- Job: close a toy whale's body from below and let it flood and drain through its skin.
- Datum: nose x = 0, keel z = 0, mm.
- Back shell: common seam; its 4 mm bosses end at (14, 0, 38), (63, ±19, 44), (153, ±10, 47). Screw heads 3.8 mm.
- Battery hatch: 47.4 x 29.4 centred on x = 116.5, with ears of radius 4 round (88.4, ±10.7) and (144.2, ±6.5).
- Push button, 7.2 mm, at x = 86, flush, travel 1.5.
- Sensing posts, 2 mm, at (75, ±10.2), tips at z = 4; water must reach them, fingers should not.
- Pump inlet, 3.6 mm bore, at (75, 0), behind this skin; keep debris out.
- Fin roots and propeller ducts pass the flanks from x = 101.5 to 137.5, above z = 17.
- Tail hinge: 2 mm pin at x = 165, bearing face z = 14, 35 N.
- 200,000 a year; no side slides wanted.

With no slides, every opening has to be drawn straight up or down. The three gill slots on each side, about 2 mm wide, are cut from below into the sloping flank, and the notches for fins and ducts lean 3.5° so that the mould halves shut cleanly on each other. ABS at 1.5 mm is enough for a skin that carries no water pressure.

Over the pump inlet I put three slots of 1.3 x 7 mm. They give about 27 mm² against the inlet's 10 mm². One leaf can cover all three, as they lie within 7 x 7 mm, but the inlet ends 1.2 mm above the skin, so the pump then draws from the flooded belly.

The button runs in an 8.2 mm hole inside an 11 mm dish, which lets a fingertip follow it in. Under each sensing post the skin has a 3.6 mm hole in a sunk ring. With its tip at z = 4 a post ends in that ring, only 0.3 mm inside the skin, which lies at z = 3.7 there. The ring is 5.6 mm wide, so a fingertip touches such a post, and a wet hand across both passes for water. I therefore ask the posts' designer to make them 3 mm shorter, 11 mm under the head instead of 14. With tips at z = 7 they end 2 mm above the mouths of their holes, which lie at z = 5, and 0.8 mm above the bosses round them, where water still reaches them. The screws sit in 4.3 mm wells on 1.4 mm flanges, and the back's bosses drop 1.2 mm into the tops of the wells, which locates the shells. Throat grooves 0.4 mm deep leave 1.1 mm of wall.

The part in build123d (millimetres):

```python
"""Belly shell."""

import math
from bisect import bisect
from functools import cache
from itertools import accumulate
from build123d import *

WALL = 1.5  # hull shells
THIN = 1.3  # sets the walls round the screw wells
DRAFT, CORE_DRAFT = 1.0, 0.7
SHUT_OFF = 3.5  # the lean of an edge along which cavity and core shut on each other
PLAY = 0.25
SEAM_GAP = 0.1
HULL = (  # x, half width, keel, seam, crown, fullness above and below the seam, height of the blowhole's hump
    (0, 0.3, 43.4, 44, 44.4, 2, 2, 0),
    (3, 8, 36, 44.3, 47.5, 2, 2, 0),
    (10, 14, 27.5, 45, 50.5, 2, 2, 0),
    (20, 19, 20, 45.7, 53, 2, 2, 0),
    (36, 23.5, 11.5, 46, 56.5, 2.1, 1.95, 0),
    (50, 26, 6.5, 45.7, 59, 2.1, 1.9, 0),
    (57, 27.5, 4.5, 44.5, 60, 2.15, 1.9, 0.6),
    (66, 29.5, 2.5, 41.5, 61.5, 2.2, 1.9, 2.8),
    (76, 31.3, 1, 38, 62.7, 2.3, 1.9, 2.1),
    (88, 32.3, 0, 35, 63.7, 2.4, 1.9, 0.8),
    (100, 32, 0, 33, 64, 2.6, 1.9, 0),
    (122, 29, 1, 33, 63.5, 2.85, 1.9, 0),
    (138, 25.8, 3.7, 30.5, 62.5, 2.85, 1.95, 0),
    (150, 24.2, 6.5, 28, 61.5, 2.55, 2, 0),
    (175, 21.2, 12.3, 28, 59.7, 2.3, 2, 0),
    (205, 17.5, 19, 28, 57.5, 2.3, 2, 0),  # runs on past the rear edge
)
HUMP_WIDTH = 8
TAIL = (  # x, half width, keel, widest line, crown
    (150, 24, 7, 30, 61.4),
    (165, 22.3, 10.3, 31.5, 60.4),
    (199, 18, 17, 35, 57.8),
    (223, 15.2, 20.5, 36, 55.2),
    (244, 13, 23.3, 36.5, 52.7),
    (265, 11.2, 25.8, 37, 50.3),
    (283, 9.8, 28.2, 37.5, 48),
    (299, 8.3, 30.6, 38, 45.7),
    (310, 7.2, 32.3, 38, 44.1),
)
PLEATS, PLEAT_STEP, PLEAT_DEPTH = 12, 0.035, 0.4  # each side; their pitch is a share of the girth
PLEAT_FROM, PLEAT_STAGGER, PLEAT_TO = 22, 2.5, 96
LONG_PLEATS, LONG_PLEAT_TO = 6, 146  # those nearest the keel run on over the hatch
HINGE_X = (165, 199, 223, 244, 265, 283, 299)
EAR_R = (7, 6, 5.5, 5, 4.5, 4.2, 4)
EDGE_SWEEP = (32, 33, 32, 29, 24, 14, -6)  # how far the side of a rear edge lies ahead of its hinge, in degrees
EDGE_HOLLOW = 12  # the edge leaves the ear this much steeper than its chord
EAR_TOP, EAR_BOTTOM = 2.8, (3.7, 3.4, 3.2, 3, 2.9, 2.9, 2.9)  # thickness of the ears at the pin
PIN_D = 2
PIN_HEAD_D = 3
CLEAR_D = 2.3
BOSS_D = 4
WELL_D = 4.3
FLANGE = 1.4
SHELL_SCREWS = ((14, 0, 38), (63, 19, 44), (63, -19, 44), (153, 10, 47), (153, -10, 47))  # x, y, height at which the bosses meet
SPIGOT = 1.2  # depth of a back boss in its belly well
GILL_X, GILL_W, GILL_Y, GILL_TOP, GILL_SLANT = (80, 86, 92), 1.9, 19.5, 26, 12
POD_NOTCH = (101.3, 137.7, 17)  # from and to at the sill, and its height
SCREEN_SLOT, SCREEN_PITCH, CONTACT_HOLE_D = (1.3, 7), 2.7, 3.6
CONTACT_RING_D, CONTACT_RING_Z, CONTACT_BOSS = 5.6, 5, (7.8, 6.2)  # the sunk ring round a contact's hole
BUTTON_HOLE_D, BUTTON_DISH = 8.2, (11, 1.6)  # the dish lets a fingertip follow the button in: width and depth
BUTTON_COLLAR = (12.2, 3.5)  # it ties the belly together between the hatch's ears: width and height
PUMP_X = 75
SWITCH_X = 86
CONTACT_X = 75
CONTACT_Y = 10.2
CELL_WELL_X = (97, 136)
CELL_WELL_HALF = 10.5
CELL_WELL_R = 0.8
HATCH_MARGIN = 4.2
HATCH_EAR_R = 4
HATCH_GAP = 0.35
HATCH_SCREWS = ((88.4, 10.7), (88.4, -10.7), (144.2, 6.5), (144.2, -6.5))


def blend(rows, x, warp=float):
    """The row at x, on curves through the given rows that never overshoot them."""
    knots = [warp(r[0]) for r in rows]
    k = min(max(sum(r[0] <= x for r in rows) - 1, 0), len(rows) - 2)
    rates = [[(v - u) / (q - p) for u, v in zip(a[1:], b[1:])] for a, b, p, q in zip(rows, rows[1:], knots, knots[1:])]
    slopes = [[2 * p * q / (p + q) if p * q > 0 else 0 for p, q in zip(rates[max(i - 1, 0)], rates[min(i, len(rates) - 1)])] for i in (k, k + 1)]
    h = knots[k + 1] - knots[k]
    t = (warp(x) - knots[k]) / h
    return [(1 + 2 * t) * (1 - t) ** 2 * a + t * (1 - t) ** 2 * h * p + t * t * (3 - 2 * t) * b + t * t * (t - 1) * h * q
            for a, b, p, q in zip(rows[k][1:], rows[k + 1][1:], *slopes)]


def steps(a, b, count):
    return [a + (b - a) * k / (count - 1) for k in range(count)]


def rise(run, degrees=DRAFT):
    return run * math.tan(math.radians(degrees))


def arch_points(half, high, fullness, shares, lean=0.0, hump=0.0):
    """Points (y, z) at these shares of the way over an arch from +half to -half, and the arch's length. Fullness 2 is an ellipse."""
    fine = []
    for t in steps(0, math.pi, 301):
        up = abs(math.sin(t)) ** (2 / fullness)
        y = (half - lean * up) * math.copysign(abs(math.cos(t)) ** (2 / fullness), math.cos(t))
        fine.append((y, high * up + hump * up * math.exp(-((y / HUMP_WIDTH) ** 2))))
    run = [0, *accumulate(math.dist(a, b) for a, b in zip(fine, fine[1:]))]
    spots = [(min(bisect(run, s * run[-1]), len(run) - 1), s * run[-1]) for s in shares]
    return [[a + (b - a) * (s - run[i - 1]) / (run[i] - run[i - 1]) for a, b in zip(fine[i - 1], fine[i])] for i, s in spots], run[-1]


def arch(x, y, z, half, high, fullness, draft=0.0, hump=0.0, spans=12):
    """Half a section across x, that stands on (y, z) and leans in by its draft."""
    lean = min(rise(abs(high), draft), half / 2)
    points, length = arch_points(half, high, fullness, steps(0, 1, spans + 1), lean, hump)
    ways = [Vector(0, -lean, way * high).normalized() * (length / spans) for way in (1, -1)]
    return Edge.make_spline([Vector(x, y + u, z + v) for u, v in points], ways, parameters=list(range(spans + 1)), scale=False)


def closed(edge):
    return Wire([edge, Edge.make_line(edge @ 1, edge @ 0)])


def hull_row(x, wall=0.0):
    """The hull's row at x, taken in by a wall."""
    half, keel, seam, crown, *rest = blend(HULL, x, math.sqrt)
    if wall:
        near = [(blend(HULL, max(x + wall * math.sin(t), 0), math.sqrt), wall * math.cos(t)) for t in steps(-1.5, 1.5, 21)]
        pick, other = (min, max) if wall > 0 else (max, min)
        half, keel, crown = pick(r[0] - w for r, w in near), other(r[1] + w for r, w in near), pick(r[3] - w for r, w in near)
    return half, keel, seam, crown, *rest


def hull_arch(x, side, wall=0.0, shift=0.0):
    half, keel, seam, crown, above, below, hump = hull_row(x, wall)
    foot = seam + shift
    if side > 0:
        return arch(x, 0, foot, half, crown - foot, above, 2 * DRAFT, hump, 24)
    return arch(x, 0, foot, half, keel - foot, below, 2 * DRAFT)


@cache
def hull(side, wall=0.0):
    """The solid hull above (1) or below (-1) the seam, or whole (0). With a wall, the room inside, which reaches past the seam."""
    start, end = max(2.2 * wall, 0.02), HULL[-1][0] - 3 + wall
    stations = [u * u for u in steps(math.sqrt(start), math.sqrt(end), 43)]
    if not side:
        return Solid.make_loft([Wire([hull_arch(x, 1, wall), hull_arch(x, -1, wall)]) for x in stations])
    return Solid.make_loft([closed(hull_arch(x, side, wall, -side * 0.6 if wall else side * SEAM_GAP / 2)) for x in stations])


def polar(r, degrees):
    return Vector(r * math.cos(math.radians(degrees)), r * math.sin(math.radians(degrees)))


def edge_corner(k):
    """Where the rear edge at hinge k leaves the side, measured from that hinge."""
    half = blend(TAIL, HINGE_X[k])[0]
    for _ in range(3):
        half = blend(TAIL, HINGE_X[k] - rise(half, EDGE_SWEEP[k]))[0]
    return Vector(-rise(half, EDGE_SWEEP[k]), half)


def ahead_of(k, swing=0.0, gap=0.0):
    """The plan of all that lies ahead of the rear edge at hinge k, and of what that edge sweeps as it swings."""
    corner, r = edge_corner(k), EAR_R[k]
    leave = EDGE_SWEEP[k] + math.degrees(math.asin(r / corner.length)) + EDGE_HOLLOW * (r / EAR_R[0]) ** 2
    start, way, corner = polar(r, leave - swing), polar(1, leave - swing + 90), corner.rotate(Axis.Z, -swing)
    with BuildSketch() as plan:
        with BuildLine():
            flank = TangentArc(start, corner, tangent=way)
            out = Line(corner, corner + (flank % 1) * 3)
            Polyline(out @ 1, ((out @ 1).X, 60), (-200, 60), (-200, 0), (0, 0), start)
        make_face()
        mirror(about=Plane.XZ)
        Circle(r + gap)
    return plan.sketch


def upright(plan, z0=-10, z1=80):
    return Solid.extrude(Pos(0, 0, z0) * plan.face(), (0, 0, z1 - z0))


def ear_faces(k):
    """Heights of the inner faces of the lower and the upper ear at hinge k."""
    _, keel, _, crown = blend(TAIL, HINGE_X[k])
    return keel + EAR_BOTTOM[k], crown - EAR_TOP


def skin_point(x, side, share):
    """A point on the hull at a share of the girth from the right seam, and the outward normal there, within the section."""
    half, keel, seam, crown, above, below, hump = hull_row(x)
    high, fullness = (crown - seam, above) if side > 0 else (keel - seam, below)
    (a, b, c), _ = arch_points(half, high, fullness, (share - 0.005, share, share + 0.005), rise(abs(high), 2 * DRAFT), hump * (side > 0))
    return Vector(x, b[0], seam + b[1]), Vector(0, c[1] - a[1], a[0] - c[0]).normalized() * side


def pleat(n):
    """The cutter of the nth throat groove from the keel. Its lower flank never overhangs."""
    sections, stations = [], steps(PLEAT_FROM + n * PLEAT_STAGGER, *((LONG_PLEAT_TO, 20) if n < LONG_PLEATS else (PLEAT_TO, 12)))
    for x in stations:
        at, out = skin_point(x, -1, 0.5 - (n + 0.5) * PLEAT_STEP)
        depth = PLEAT_DEPTH - 0.7 * (x in (stations[0], stations[-1]))
        up, slope = Vector(0, -out.Z, out.Y), math.degrees(math.atan2(-out.Z, out.Y))
        root = at - out * depth
        sections.append(Wire.make_polygon([root, root + (out + up) * 0.8, root + (out - up / rise(1, min(slope - 3, 45))) * 0.8]))
    return Solid.make_loft(sections)


def both(shape):
    return [shape, shape.mirror(Plane.XZ)]


def post(x, y, tip, root, d, draft=DRAFT):
    """A boss or cored hole along z: d across at its tip, wider by the draft at its root."""
    plane = Plane((x, y, tip), z_dir=(0, 0, root - tip))
    wide = d / 2 + rise(abs(root - tip), draft)
    return Solid.make_cone(d / 2, wide, abs(root - tip), plane) if draft else Solid.make_cylinder(d / 2, abs(root - tip), plane)


def pin_hole(x, y, z0, z1, d):
    return post(x, y, z0, z1, d, 0)


def slab(xs, ys, r, root, tip, draft=DRAFT):
    """A rib, wall or pocket along z, of these sizes at its root and drafted toward its tip."""
    with BuildPart() as part:
        with BuildSketch(Plane.XY.offset(root)):
            with Locations((sum(xs) / 2, sum(ys) / 2)):
                if r:
                    RectangleRounded(xs[1] - xs[0], ys[1] - ys[0], r)
                else:
                    Rectangle(xs[1] - xs[0], ys[1] - ys[0])
        extrude(amount=tip - root, taper=draft)
    return part.part


def around(middle, size):
    return middle - size / 2, middle + size / 2


def turned(*profile):
    """A solid of revolution about z from (radius, z) corners."""
    with BuildPart() as part:
        with BuildSketch(Plane.XZ):
            with BuildLine():
                Polyline(*profile, close=True)
            make_face()
        revolve(axis=Axis.Z)
    return part.part


def hatch_plan(gap=0.0):
    with BuildSketch() as plan:
        middle, grow = sum(CELL_WELL_X) / 2, HATCH_MARGIN + gap
        with Locations((middle, 0)):
            RectangleRounded(CELL_WELL_X[1] - CELL_WELL_X[0] + 2 * grow, 2 * (CELL_WELL_HALF + grow), CELL_WELL_R + grow)
        for x, y in HATCH_SCREWS:
            SlotCenterPoint((x + math.copysign(5, middle - x), y), (x, y), 2 * (HATCH_EAR_R + gap))
    return plan.sketch


def gill(x, grow=0.0):
    """The cutter of one gill slot on the right side."""
    with BuildPart() as part:
        add(slab(around(0, GILL_W + 0.4 + 2 * grow), (-grow, 16), 0, 0, GILL_TOP + grow, 0.6))
        with BuildSketch(Plane.YZ):
            Polygon((-1, 11 + grow), (7, GILL_TOP + 1 + grow), (-1, GILL_TOP + 1 + grow), align=None)
        extrude(amount=3, both=True, mode=Mode.SUBTRACT)
    return Pos(x, GILL_Y, 0) * Rot(0, 0, -GILL_SLANT) * part.part


def pod_notch():
    """The gap in the belly's right rim for fin, duct and lead."""
    return slab(POD_NOTCH[:2], (20.3, 50), 0, POD_NOTCH[2], 36, -SHUT_OFF)


def ear_hole(k, side, x):
    face = ear_faces(k)[side > 0]
    return pin_hole(x, 0, face - side * 0.1, face + side * 20, (PIN_HEAD_D if side > 0 else PIN_D) + PLAY)


def button_dish():
    width, depth = BUTTON_DISH
    return Pos(SWITCH_X, 0, 0) * turned((0, -1), (width / 2 + 0.1, -1), (width / 2, 0.6), (BUTTON_HOLE_D / 2 - 0.1, depth + 0.1), (0, depth + 0.1))


with BuildPart() as inside:
    add([post(x, y, z + SPIGOT, 0, WELL_D + 2 * THIN - 0.2, CORE_DRAFT) for x, y, z in SHELL_SCREWS])
    add(both(post(CONTACT_X, CONTACT_Y, CONTACT_BOSS[1], 0, CONTACT_BOSS[0])))
    add(post(HINGE_X[0], 0, ear_faces(0)[0], 0, PIN_HEAD_D + 2 * WALL))
    add(post(SWITCH_X, 0, BUTTON_COLLAR[1], 0, BUTTON_COLLAR[0]))
    add(hull(0, WALL / 2), mode=Mode.INTERSECT)
with BuildPart() as shell:
    add(hull(-1))
    add([groove for n in range(PLEATS) for groove in both(pleat(n))], mode=Mode.SUBTRACT)
    add(hull(-1, WALL), mode=Mode.SUBTRACT)
    add(inside.part)
    add(Pos(HINGE_X[0], 0, 0) * upright(ahead_of(0)), mode=Mode.INTERSECT)
    add([post(x, y, z - FLANGE, -1, WELL_D, CORE_DRAFT) for x, y, z in SHELL_SCREWS], mode=Mode.SUBTRACT)
    add([pin_hole(x, y, z, z + 3, BOSS_D + 0.2) for x, y, z in SHELL_SCREWS], mode=Mode.SUBTRACT)
    add([pin_hole(x, y, z - 3, z + 1, CLEAR_D) for x, y, z in SHELL_SCREWS], mode=Mode.SUBTRACT)
    add([button_dish(), *both(post(CONTACT_X, CONTACT_Y, CONTACT_RING_Z, 0, CONTACT_RING_D))], mode=Mode.SUBTRACT)
    add([slot for x in GILL_X for slot in both(gill(x))], mode=Mode.SUBTRACT)
    add([upright(hatch_plan(HATCH_GAP), -1, 13),
         *[slab(around(PUMP_X + n * SCREEN_PITCH, SCREEN_SLOT[0]), around(0, SCREEN_SLOT[1]), 0.5, -1, 6, 0) for n in (-1, 0, 1)],
         post(SWITCH_X, 0, -1, BUTTON_COLLAR[1] + 1, BUTTON_HOLE_D, CORE_DRAFT),
         *both(pin_hole(CONTACT_X, CONTACT_Y, -1, 10, CONTACT_HOLE_D)),
         ear_hole(0, -1, HINGE_X[0]),
         *both(pod_notch())], mode=Mode.SUBTRACT)

result = shell.part
```
